Body of a single-use closed male luer valve. It carries the male luer lock and guides a sliding actuator. Heights are from the luer tip's end.

- Luer: tip 3.925–3.990 mm, 6% taper, 7.5 mm long or more, 2.1 mm or more past the collar; collar thread 8.0 mm, two starts.
- Actuator, shut: base 7.6 mm across, resting at 9.3 mm; two arms, 4.95 to 6.6 mm across and 3.6 mm apart, reach down to 2.6 mm. Travel 4.3 mm.
- Its soft nose, 1.9 mm across, closes the outlet. A 0.6 mm O-ring on a 1.44 mm seat, centred at 4.55 mm, seals throughout the travel.
- Bellows: folds 7.3 mm; flange 9.8 mm, resting at 23.3 mm.
- Adapter: face at 25.0 mm, with a groove 9.7 to 11.0 mm across, 0.35 mm deep; permanent joint, no adhesive.
- A push-on cap grips the collar at 9.95 mm.
- 3 bar, 35 N pull; 5,000,000 a year.

The luer cone needs a stiff, accurate plastic, and the volume calls for moulding, so this is injection-moulded polycarbonate. The outside narrows towards the tip and the nine grip ribs run out the same way, which frees it from the cavity.

The cone is 3.98 mm at its tip. Its length counts from the tip's end, rounding included: 0.9 mm of rounded end and 6.7 mm of true taper make 7.6 mm, over the 7.5 mm asked. The collar's bore is drawn plain at the thread's 8.0 mm; an unscrewing core forms the thread. Outside, the collar grows from 10.0 to 10.12 mm, so the cap's ridge grips it.

A web 1.7 mm thick carries the cone and stops the actuator. Its two windows clear the arms by 0.2 mm, and the 3.2 mm bridges between them stop rotation.

The O-ring's bore opens from 2.40 to 2.43 mm, a trace of draft, and keeps 17.5 to 20% squeeze. In front of it a cone leads down to the 1.2 mm outlet and forms the seat.

At the rear a ledge about 0.8 mm wide takes the bellows' flange. The tongue around it has a pointed ridge 0.3 mm high, which melts in ultrasonic welding.

The part in CadQuery (millimetres):

```python
"""Housing."""

from math import radians, tan
import cadquery as cq

DRAFT_ANGLE = 0.75
DRAFT, LEAST_DRAFT = tan(radians(DRAFT_ANGLE)), tan(radians(0.55))
PLAY = 0.2  # running clearance of the mouldings
TAPER, CONE_L = 0.06, 7.6
TIP_D = 3.98
LOCK_D = 8
DOME_H, OUTLET_D = 0.9, 1.2
COLLAR_D, RIM_Z, RIM_BREAK, STEP_Z = 10, 2.6, 0.1, 9.0
BODY_D, BODY_Z, NECK_Z = 10.25, 9.15, 21.9
HEAD_D, HEAD_Z, HEAD_TOP = 11.9, 23.3, 24.85
GATE_PAD_D, GATE_PAD_H, GATE_PAD_Z = 1.2, 0.1, 24.05
RIB_CREST, RIB_GROUPS, RIB_SPREAD, RIB_TURN = 5.85, 3, 30, -20
LONG_RIB, SHORT_RIB = (11.5, 1.3), (17.2, 0.9)  # height at which it runs out, radius of its section
SEAT_D, SEAT_Z, SEAT_TOP = 2.1, 0.4, 1.1
BORE_D, BORE_TOP_D, BORE_Z = 2.4, 2.43, 3.8  # polished, with a trace of draft
WEB_TOP, CHAMBER_D, LEDGE_Z, LEDGE_D = 9.3, 7.9, 23.3, 9.9  # the chamber backs the bellows under pressure
TONGUE_D, TONGUE_H = 10.8, 0.5
DIRECTOR_W, DIRECTOR_H = 0.4, 0.3  # energy director, drawn as moulded: the weld melts its whole height
ARM_IN, ARM_OUT, ARM_GAP = 4.95, 6.6, 3.6
BRIDGE_W = ARM_GAP - 2 * PLAY


def corners(sketch, *points):
    """The corners of a sketch that lie at these points."""
    return [min(sketch.Vertices(), key=lambda v: (v.Center() - cq.Vector(x, 0, z)).Length) for x, z in points]


def body_r(z):
    """The outside radius of the housing between its step and its head."""
    return BODY_D / 2 + DRAFT * (z - BODY_Z)


dome_r, tongue_top, tongue_r = (TIP_D + TAPER * DOME_H) / 2, HEAD_TOP + TONGUE_H, (LEDGE_D + TONGUE_D) / 4
collar_foot = (LOCK_D / 2, CONE_L)
ledge = (LEDGE_D / 2 - DRAFT * (tongue_top - LEDGE_Z), LEDGE_Z)
head_foot = (HEAD_D / 2 - DRAFT * (HEAD_TOP - HEAD_Z), HEAD_Z)

outline = (
    cq.Workplane("XZ")
    .moveTo(body_r(NECK_Z), NECK_Z)
    .lineTo(BODY_D / 2, BODY_Z)
    .lineTo(COLLAR_D / 2 + LEAST_DRAFT * (STEP_Z - RIM_Z), STEP_Z)
    .lineTo(COLLAR_D / 2, RIM_Z + RIM_BREAK)
    .lineTo(COLLAR_D / 2 - RIM_BREAK, RIM_Z)
    .lineTo(LOCK_D / 2 + 0.15, RIM_Z)
    .lineTo(LOCK_D / 2, RIM_Z + 0.15)
    .lineTo(*collar_foot)  # lock collar, ISO 594-2
    .lineTo((TIP_D + TAPER * CONE_L) / 2, CONE_L)
    .lineTo(dome_r, DOME_H)  # male cone, ISO 594-1
    .moveTo(OUTLET_D / 2, 0)
    .ellipseArc(dome_r - OUTLET_D / 2, DOME_H, 270, 360)
    .moveTo(OUTLET_D / 2, 0)
    .lineTo(OUTLET_D / 2, SEAT_Z)
    .lineTo(SEAT_D / 2, SEAT_TOP)  # outlet and seat
    .lineTo(BORE_D / 2, BORE_Z)
    .lineTo(BORE_TOP_D / 2, WEB_TOP - 0.3)
    .lineTo(BORE_TOP_D / 2 + 0.2, WEB_TOP)  # the sliding seal's bore
    .lineTo(CHAMBER_D / 2, WEB_TOP)
    .lineTo(CHAMBER_D / 2 + LEAST_DRAFT * (LEDGE_Z - WEB_TOP), LEDGE_Z)
    .lineTo(*ledge)
    .lineTo(LEDGE_D / 2, tongue_top)
    .lineTo(tongue_r - DIRECTOR_W / 2, tongue_top)
    .lineTo(tongue_r, tongue_top + DIRECTOR_H)  # energy director
    .lineTo(tongue_r + DIRECTOR_W / 2, tongue_top)
    .lineTo(TONGUE_D / 2 - 0.01, tongue_top)
    .lineTo(TONGUE_D / 2, HEAD_TOP)
    .lineTo(HEAD_D / 2, HEAD_TOP)
    .lineTo(*head_foot)
    .tangentArcPoint((body_r(NECK_Z), NECK_Z), relative=False)
    .close()
)
section = cq.Face.makeFromWires(outline.val())
section = section.fillet2D(0.2, corners(section, (HEAD_D / 2, HEAD_TOP), collar_foot, ledge))
housing = (
    cq.Workplane("XZ")
    .add(section.outerWire())
    .toPending()
    .revolve(360, (0, 0, 0), (0, 1, 0))
    .rotate((0, 0, 0), (0, 0, 1), -80)  # seam between two ribs, clear of the windows and the gate pad
)

# Grip ribs in groups of three: long, short, long
for turn, (run_out, radius) in ((-RIB_SPREAD, LONG_RIB), (0, SHORT_RIB), (RIB_SPREAD, LONG_RIB)):
    sections = [
        cq.Wire.makeCircle(r, cq.Vector(crest - r, 0, z), cq.Vector(0, 0, 1))
        for z, crest, r in ((run_out, body_r(run_out) - 0.03, 0.7 * radius), (HEAD_Z, RIB_CREST, radius))
    ]
    rib = cq.Workplane(obj=cq.Solid.makeLoft(sections)).cut(
        cq.Workplane("XY").cylinder(2 * HEAD_TOP, LEDGE_D / 2)
    )
    for i in range(RIB_GROUPS):
        housing = housing.union(rib.rotate((0, 0, 0), (0, 0, 1), RIB_TURN + turn + i * 360 / RIB_GROUPS))

# Windows for the actuator's arms
web = cq.Workplane("XY", origin=(0, 0, CONE_L))
windows = (
    web.circle(ARM_OUT / 2 + PLAY).extrude(WEB_TOP - CONE_L, taper=-DRAFT_ANGLE)
    .cut(
        cq.Workplane("XY", origin=(0, 0, CONE_L))
        .circle(ARM_IN / 2 - PLAY)
        .extrude(WEB_TOP - CONE_L, taper=DRAFT_ANGLE)
    )
    .cut(
        cq.Workplane("XY", origin=(0, 0, CONE_L))
        .rect(BRIDGE_W, LOCK_D)
        .extrude(WEB_TOP - CONE_L, taper=DRAFT_ANGLE)
    )
)
housing = housing.cut(windows)

# Gate pad on the head
gate_pad = (
    cq.Workplane("YZ", origin=(HEAD_D / 2 + GATE_PAD_H, 0, GATE_PAD_Z))
    .circle(GATE_PAD_D / 2)
    .extrude(-3 * GATE_PAD_H)
)
housing = housing.union(gate_pad)

result = housing
```
